- Beside a load port's window, an upright light beam stops the docking stage when a finger comes in from the side. This part holds the beam's receiver.
- It sits on the flat front of an upright aluminium plate, 1252 mm above the floor.
- The beam's axis is vertical, 23 mm before that face. The emitter looks up from below, with 383 mm between the two lenses.
- The receiver is a threaded head, M4 over 13 mm. A hexagon 5 mm across flats and 3 mm high sits at its upper end, where the lead leaves. The lens looks down.
- A sheet guard closes the space in front. Its back is 27 mm before the plate.
- The head weighs about 1 g, and nothing moves.
- Two per port, so 600 a year. Clean room, wiped with isopropanol.

What matters is that the receiver looks straight down at its emitter, 23 mm out from the plate. A solid block milled from 6061-T6 and anodised does this without any adjustment.

- **Block, 28 × 26.5 × 10 mm:** the M4 thread runs through the full 10 mm, which guides the head upright. Its hexagon seats on the top face, and 3 mm of thread comes out below.
- **Depth, 26.5 mm:** this leaves 1.5 mm of metal in front of the thread and 0.5 mm of air to the guard.
- **Screws:** two M3 × 25 pass from front to back, 9 mm to each side of the beam. With only 0.5 mm in front, their heads can't stand proud, so they sit in counterbores 6.5 mm deep. That leaves 20 mm under the heads and 5 mm of thread in the plate.
- **Walls:** 1.75 mm remains around the counterbores, enough for a part that carries only a sensor.

The part in CadQuery (millimetres):

```python
"""Pinch block. Its back, which sits on the plate, is at y = 0; the front looks to -Y, and z = 0 is at half its height."""

import cadquery as cq

CLEAR = {3: 3.4}
COUNTERBORE = {3: 6.5}

EYE_M = 4
FACE = -2  # the plate's front in the port's own coordinates, as PINCH_Y is the beam's axis; only their difference counts here
PINCH_Y = -25
EYE_BLOCK_W, EYE_BLOCK_H, EYE_BLOCK_HOLES = 28, 10, 18
PINCH_REACH = FACE - PINCH_Y

m = 3
grip = PINCH_REACH + 3.5
sink = 6.5

holder = (
    cq.Workplane("XY")
    .box(EYE_BLOCK_W, grip, EYE_BLOCK_H)
    .translate((0, -grip / 2, 0))
)

# the eye's thread
holder = (
    holder.faces(">Z")
    .workplane(origin=(0, -PINCH_REACH, 0))
    .hole(EYE_M)
)

# counterbored screw holes from the front
holder = (
    holder.faces("<Y")
    .workplane(origin=(0, 0, 0))
    .pushPoints([(-EYE_BLOCK_HOLES / 2, 0), (EYE_BLOCK_HOLES / 2, 0)])
    .cboreHole(CLEAR[m], COUNTERBORE[m], sink)
)

result = holder
```
